This is the fixed body of an air-driven slide with 20 mm stroke, 2,000 a year. Measured from its front end, centre plane and mounting face, two 16 mm pistons run 28 mm apart and 10.5 mm up, at up to 10 bar, between glands (17 mm flange seat, 17 x 1 circlip, inner end 13.5 mm deep) and M17 x 1 rear caps with 18 mm heads, fed 61.5 mm back. A 14.94 mm rail foot lies 18.8 mm up, on M3 screws at 19, 39 and 57 mm. Stops act 31.5 mm up and 25 mm off centre with 1,137 N: right, an M10 x 1 stud locked against a face 51.5 mm back; left, a 10 x 13.7 mm cup, rim rearward at 16.8 mm. The table passes 23.7 mm up, and with its carriage 20.9 mm within 15.5 mm of centre. On the left a pocket with R2.2 corners, 17 to 31.5 mm off centre and 38 mm up, takes it over the stop; the pocket's rear wall comes to 18.8 mm at full stroke. On the right the table ends at 36 mm when retracted, and its buffer at 38.6 mm. Each buffer then gives up to 1.8 mm, which brings the pocket's wall to 17 mm and the table's right end to 37.8 mm. Customers add M6 screws at 9, 29 and 49 mm, an M5 screw at the rear, 9 mm sleeves, M5 fittings on the right and 4 mm switches on the left. An M5 x 4 plug shuts the spare port at the rear.

The profile is constant except at the two stops, so I extrude it in 6063-T6 with a rib on each side and mill the ribs away to a 12 mm lug and a 16.8 mm abutment. The lug is 15.5 mm wide, with R2 at its foot. The stop force acts 8.5 mm above the deck and bends it with 1,137 × 8.5 / 372 = 26 MPa.

The rail's seat is 15 mm wide, so its walls can take twist. The bores are reamed and burnished after the 3.2 mm air ducts are drilled. A duct from each port crosses the near bore into the far one. Cones of 20 degrees lead the seals in, and a 17.8 mm undercut keeps the piston seal off the front duct's edges.

The price of a low body is 0.8 mm of wall above the cap seats. At 10 bar that gives 1 × 9 / 0.8 = 11 MPa. Anodising protects the outside and hardens the bores.

CAD program (CadQuery, mm):

```python
"""Housing. x runs from the centre plane to the right, z from the front end to the rear,
and y down from the table's upper face, so that the mounting face lies at y = 40."""

import cadquery as cq
from math import radians, tan


class Drilling:
    """A drilled, tapped or reamed hole. Depths count from its mouth, to the end of the full diameter."""

    def __init__(self, d, depth, mouth=0, thread=0, thread_depth=0, point=140):
        self.d = d
        self.depth = depth
        self.mouth = mouth  # diameter of the 90 degree countersink
        self.thread = thread
        self.thread_depth = thread_depth
        self.point = point  # the drill's angle; 180 leaves a flat floor

    @property
    def cone(self):
        return self.d / 2 / tan(radians(self.point / 2)) if self.point < 180 else 0


def tapped(thread, pitch, thread_depth, depth, chamfer=0.2):
    return Drilling(round(thread - pitch, 2), depth, thread + 2 * chamfer, thread, thread_depth)


WIDTH, HEIGHT = 66, 40
BORE = 16
STROKE = 20
BORE_X, BORE_Y = 14, 29.5
GRID = 20  # pitch of the mounting holes
EDGE = 0.3  # broken edges and lead-ins
SIDES = (-1, 1)
YOKE_T = 10
HOUSING_Z, HOUSING_L = 12, 68
DECK_Y, LEDGE_Y = 17, 17.2  # where the ribs are milled away, and the extruded face beside them
TROUGH_X, TROUGH_Y = 16.5, 19.7
STEP_X, STEP_Y = 10, 20
SEAT_W, SEAT_Y = 15, 21.2  # the rail's seat
RIB_X, RIB_FOOT_R = 17.5, 2
LUG_TOP, LUG_CORNER, LUG_FRONT, LUG_REAR = 0.3, 0.8, 39.5, 51.5
ABUTMENT_X, ABUTMENT_TOP = 31, 2.5
ABUTMENT_BEVEL_W, ABUTMENT_BEVEL_L = 1.7, 1  # clears the corners of the table's pocket
BASE_CORNER = 0.4
SWITCH_X, SWITCH_YS, SWITCH_D, SWITCH_GAP = 30.4, (25.5, 33.5), 4.3, 3  # 4 mm round slots for magnetic switches
MOUNT_ZS = [9 + k * GRID for k in range(3)]
MOUNT_THREAD = tapped(6, 1, 11, HEIGHT - SEAT_Y)  # its core passes an M4 screw from the table's side
MOUNT_RECESS, MOUNT_OBLONG = Drilling(9, 2.1, 9.4, point=180), 1.5  # 9 H7 for centring sleeves ZBH-9
PORT = tapped(5, 0.8, 6, 7.5)  # M5 air port
FRONT_PORT_Y, FRONT_PORT_Z, REAR_PORT_Y, REAR_PORT_Z = 33.5, 14.5, 27, 61.5
CROSS_DUCT = Drilling(3.2, 42)  # through the near bore into the far one
SPARE_PORT = tapped(5, 0.8, 5.6, 7)
FIXING_Y, FIXING_THREAD = 36.3, tapped(5, 0.8, 7.5, 9.5)  # blind
LEAD_ANGLE = 20  # of the lead-ins for the seals; each begins wider than its seal
GLAND_SEAT_D, GLAND_SEAT_Z = 17, 7  # its floor is the lead-in of the bore
UNDERCUT_D, UNDERCUT_Z, UNDERCUT_ANGLE = 17.8, 14.7, 14  # a shallow vee keeps the piston seal off the front duct's edges
CLIP_GROOVE_D = 17.8
CLIP_GROOVE_W = 1.1
CLIP_Z = 4.3
CAP_SEAT_D, CAP_SEAT_MOUTH, CAP_SEAT_DEPTH = 18, 18.8, 9
CAP_THREAD = 17
CAP_THREAD_DEPTH = 16
TABLE_Z = YOKE_T
RIGHT_SHOULDER = 38
STOP_X, STOP_Y = 25, 8.5
STOP_THREAD = tapped(10, 1, LUG_REAR - LUG_FRONT, LUG_REAR - LUG_FRONT)
BUFFER_HEIGHT = 2.6
BUFFER_L = 14
CUP_D = 10
CUP_T = 0.8
CUP_FLOOR = 1.5
BUFFER_TRAVEL = BUFFER_HEIGHT - CUP_T
CUP_L = CUP_FLOOR + BUFFER_L - BUFFER_TRAVEL
ABUTMENT_CUP_SEAT = Drilling(CUP_D, CUP_L, CUP_D + 0.4, point=180)  # here the rim lies flush
PUSH_HOLE_D = 3
STUD_Z = TABLE_Z + RIGHT_SHOULDER + BUFFER_HEIGHT
ABUTMENT_REAR = STUD_Z - STROKE - BUFFER_TRAVEL - HOUSING_Z
RAIL_SCREW_ZS = (19, 39, 57)
RAIL_SCREW_THREAD = tapped(3, 0.5, 7, 8.5)
FRONT, REAR, TOP, BASE, RIGHT = (0, 0, -1), (0, 0, 1), (0, -1, 0), (0, 1, 0), (1, 0, 0)


def cone_length(wide, narrow, angle=LEAD_ANGLE):
    """Of a cone between two diameters, at that angle to its axis."""
    return (wide - narrow) / 2 / tan(radians(angle))


def both_sides(half):
    """The right half of an outline, followed by its mirror image."""
    return [*half, *((-x, y) for x, y in reversed(half))]


def turned(profile):
    """Revolves (diameter, z) corners about Z."""
    return (cq.Workplane("XZ").polyline([(d / 2, z) for d, z in profile]).close()
            .revolve(360, (0, 0, 0), (0, 1, 0)))


def drill(body, hole, points, normal, through=False):
    """Cuts a Drilling at each point of the face with that normal."""
    wide = hole.thread or hole.d
    profile = [(0, 0), (hole.mouth, 0), (wide, (wide - hole.mouth) / 2)] if hole.mouth else [(0, 0), (wide, 0)]
    if 0 < hole.thread_depth < hole.depth:
        profile += [(wide, -hole.thread_depth), (hole.d, -hole.thread_depth), (hole.d, -hole.depth)]
    else:
        profile += [(wide, -hole.depth)]
    cutter = turned([*profile, (0, -hole.depth - (0 if through else hole.cone))]).val()
    for point in points:
        place = cq.Location(cq.Plane(origin=point, normal=normal))
        body = body.cut(cq.Workplane(obj=cutter.moved(place)))
    return body


def housing_outline():
    """The extruded section: the lug's rib on the right, the abutment's on the left."""
    side, seat = WIDTH / 2, SEAT_W / 2
    trough = [(RIB_X, LEDGE_Y), (TROUGH_X, LEDGE_Y), (TROUGH_X, TROUGH_Y), (STEP_X, TROUGH_Y),
              (STEP_X, STEP_Y), (seat, STEP_Y), (seat, SEAT_Y)]
    return [(side - BASE_CORNER, HEIGHT), (side, HEIGHT - BASE_CORNER),
            (side, LUG_TOP + LUG_CORNER), (side - LUG_CORNER, LUG_TOP), (RIB_X + LUG_CORNER, LUG_TOP), (RIB_X, LUG_TOP + LUG_CORNER),
            *both_sides(trough), (-RIB_X, ABUTMENT_TOP), (-ABUTMENT_X, ABUTMENT_TOP), (-ABUTMENT_X, LEDGE_Y), (-side, LEDGE_Y),
            (-side, HEIGHT - BASE_CORNER), (BASE_CORNER - side, HEIGHT)]


def abutment_face():
    """Its (x, z) corners, from the outer side inward."""
    return [(-ABUTMENT_X, ABUTMENT_REAR - ABUTMENT_BEVEL_L), (ABUTMENT_BEVEL_W - ABUTMENT_X, ABUTMENT_REAR),
            (-ABUTMENT_BEVEL_W - RIB_X, ABUTMENT_REAR), (-RIB_X, ABUTMENT_REAR - ABUTMENT_BEVEL_L)]


bores = [(side * BORE_X, BORE_Y, 0) for side in SIDES]
switch_slots = (
    cq.Workplane("XY").pushPoints([(-SWITCH_X, y) for y in SWITCH_YS]).circle(SWITCH_D / 2).extrude(HOUSING_L)
)
switch_gaps = (
    cq.Workplane("XY").pushPoints([(-SWITCH_X - SWITCH_D / 2, y) for y in SWITCH_YS])
    .rect(SWITCH_D, SWITCH_GAP).extrude(HOUSING_L)
)
housing = (
    cq.Workplane("XY").polyline(housing_outline()).close().extrude(HOUSING_L)
    .cut(switch_slots)
    .cut(switch_gaps)
)

# Of each rib only the lug or the abutment stays
beside_lug = (
    cq.Workplane("YZ", origin=(TROUGH_X, 0, 0))
    .pushPoints([(0, LUG_FRONT - HOUSING_L / 2), (0, LUG_REAR + HOUSING_L / 2)])
    .rect(2 * DECK_Y, HOUSING_L).extrude(WIDTH / 2)
    .edges("|X").fillet(RIB_FOOT_R)
)
behind_abutment = (
    cq.Workplane("XZ").polyline([*abutment_face(), (-RIB_X, HOUSING_L), (-ABUTMENT_X, HOUSING_L)]).close()
    .extrude(-DECK_Y)
)
housing = housing.cut(beside_lug).cut(behind_abutment)

# Cylinder bores: gland seat, circlip groove, lead-in, undercut, barrel, cap thread, cap seat
cap_seat, cap_thread = HOUSING_L - CAP_SEAT_DEPTH, HOUSING_L - CAP_THREAD_DEPTH
clip_end, mouth, ramp = CLIP_Z + CLIP_GROOVE_W, GLAND_SEAT_D + 2 * EDGE, cone_length(UNDERCUT_D, BORE, UNDERCUT_ANGLE)
barrel = turned([(0, 0), (mouth, 0), (GLAND_SEAT_D, cone_length(mouth, GLAND_SEAT_D)),
                 (GLAND_SEAT_D, CLIP_Z), (CLIP_GROOVE_D, CLIP_Z), (CLIP_GROOVE_D, clip_end), (GLAND_SEAT_D, clip_end),
                 (GLAND_SEAT_D, GLAND_SEAT_Z), (BORE, GLAND_SEAT_Z + cone_length(GLAND_SEAT_D, BORE)),
                 (BORE, UNDERCUT_Z - ramp), (UNDERCUT_D, UNDERCUT_Z), (BORE, UNDERCUT_Z + ramp),
                 (BORE, cap_thread), (CAP_THREAD, cap_thread), (CAP_THREAD, cap_seat), (CAP_SEAT_D, cap_seat),
                 (CAP_SEAT_D, HOUSING_L - cone_length(CAP_SEAT_MOUTH, CAP_SEAT_D)), (CAP_SEAT_MOUTH, HOUSING_L),
                 (0, HOUSING_L)])
for bore in bores:
    housing = housing.cut(barrel.translate(bore))

# Air
ports = [(WIDTH / 2, FRONT_PORT_Y, FRONT_PORT_Z), (WIDTH / 2, REAR_PORT_Y, REAR_PORT_Z)]
housing = drill(housing, PORT, ports, RIGHT)
housing = drill(housing, CROSS_DUCT, ports, RIGHT)
housing = drill(housing, SPARE_PORT, [(0, REAR_PORT_Y, HOUSING_L)], REAR)

# Mounting
housing = drill(housing, FIXING_THREAD, [(0, FIXING_Y, HOUSING_L)], REAR)
housing = drill(housing, MOUNT_THREAD, [(0, HEIGHT, z) for z in MOUNT_ZS], BASE, through=True)
housing = drill(housing, MOUNT_RECESS, [(0, HEIGHT, MOUNT_ZS[0])], BASE)
lead = (MOUNT_RECESS.mouth - MOUNT_RECESS.d) / 2
oblong = (
    cq.Workplane(cq.Plane(origin=(0, HEIGHT, MOUNT_ZS[1]), xDir=REAR, normal=TOP))
    .slot2D(MOUNT_OBLONG + MOUNT_RECESS.d, MOUNT_RECESS.d).extrude(MOUNT_RECESS.depth)
)
housing = (
    housing.cut(oblong)
    .faces(">Y")
    .edges(cq.selectors.BoxSelector((-MOUNT_RECESS.d, HEIGHT - 0.1, MOUNT_ZS[1] - GRID / 3),
                                    (MOUNT_RECESS.d, HEIGHT + 0.1, MOUNT_ZS[1] + GRID / 3)))
    .chamfer(lead)
)

# Guide and stops
housing = drill(housing, RAIL_SCREW_THREAD, [(0, SEAT_Y, z) for z in RAIL_SCREW_ZS], TOP)
housing = drill(housing, STOP_THREAD, [(STOP_X, STOP_Y, LUG_REAR)], REAR, through=True)
housing = drill(housing, ABUTMENT_CUP_SEAT, [(-STOP_X, STOP_Y, ABUTMENT_REAR)], REAR)
housing = drill(housing, Drilling(PUSH_HOLE_D, ABUTMENT_REAR), [(-STOP_X, STOP_Y, 0)], FRONT, through=True)

result = housing
```
